- Drives the turntable that turns a one-tonne rack.
- Mate: a slewing ring with 140 external teeth, module 3, 20° pressure angle. Its axis is 246 mm from the pinion's.
- Shaft: 20 mm diameter with a 6 mm key to DIN 6885. It stands 22.5 mm above its shoulder and has an M8 thread in its end.
- The ring's teeth lie from 2.5 to 22.5 mm above that shoulder.
- Torque at the ring: 290 N m rated, 520 peak, in both directions.
- Total backlash about 0.25 mm.
- Greased teeth, dusty surroundings.
- 500 a year.

The centre distance settles the teeth: 2 × 246 / 3 = 164, less the ring's 140, leaves 24. At peak the teeth push with 520 / 0.21 = 2.5 kN. On 20 mm of shared width and a form factor of 0.34 that bends them with about 120 MPa.

The pinion is 23 mm wide. It covers the ring's whole face and stands 0.5 mm above the shaft's end, so a cap screwed into the shaft clamps the gear and not the shaft.

Its few teeth meet the ring almost six times a turn, so they wear first. I take 42CrMo4 and harden it. The blank is turned, the 2.8 mm deep keyway broached and the teeth hobbed. Hardening distorts the bore, which is therefore ground afterwards. Each tooth is thinned by 0.125 mm, half the backlash.

CAD program (build123d, mm):

```python
"""Pinion."""

import math
from functools import cache
from build123d import *

MODULE = 3
PINION_TEETH = 24
BACKLASH = 0.25
PINION_W = 23
PINION_BORE = 20
KEY = (6, 20, 3.5, 2.8)
LEAD_IN = 0.5


def polar(r, angle, x=0, y=0):
    return x + r * math.cos(math.radians(angle)), y + r * math.sin(math.radians(angle))


def gear_outline(teeth, phase=0):
    """Involute teeth of 20 degrees; the first points along phase."""
    pitch_r = MODULE * teeth / 2
    base, tip, root = pitch_r * math.cos(math.radians(20)), pitch_r + MODULE, pitch_r - 1.25 * MODULE
    involute = lambda r: math.tan(a := math.acos(min(base / r, 1))) - a
    half = lambda r: math.degrees((math.pi * MODULE - BACKLASH) / 4 / pitch_r + involute(pitch_r) - involute(r))
    low = root + 0.33 * MODULE
    arcs = []
    for k in range(teeth):
        mid, gap, following = (phase + 360 * (k + step) / teeth for step in (0, 0.5, 1))
        arcs += [[polar(r, mid + s * half(r)) for r in (low, pitch_r, tip)] for s in (-1, 1)]
        arcs += [[polar(tip, mid + s * half(tip)) for s in (-1, 0, 1)], [polar(low, mid + half(low)), polar(root, gap), polar(low, following - half(low))]]
    face = Face(Wire([Edge.make_three_point_arc(*points) for points in arcs]))
    return face if face.normal_at().Z > 0 else -face


FLIP = Rot(180, 0, 0)


@cache
def make_pinion():
    with BuildPart() as pinion:
        extrude(gear_outline(PINION_TEETH), PINION_W)
        with Locations(Pos(0, 0, 0) * FLIP):
            CounterSinkHole(PINION_BORE / 2, PINION_BORE / 2 + LEAD_IN, counter_sink_angle=90)
        Box(PINION_BORE / 2 + KEY[3], KEY[0], PINION_W, align=(Align.MIN, Align.CENTER, Align.MIN), mode=Mode.SUBTRACT)
    return pinion.part


result = make_pinion()
```
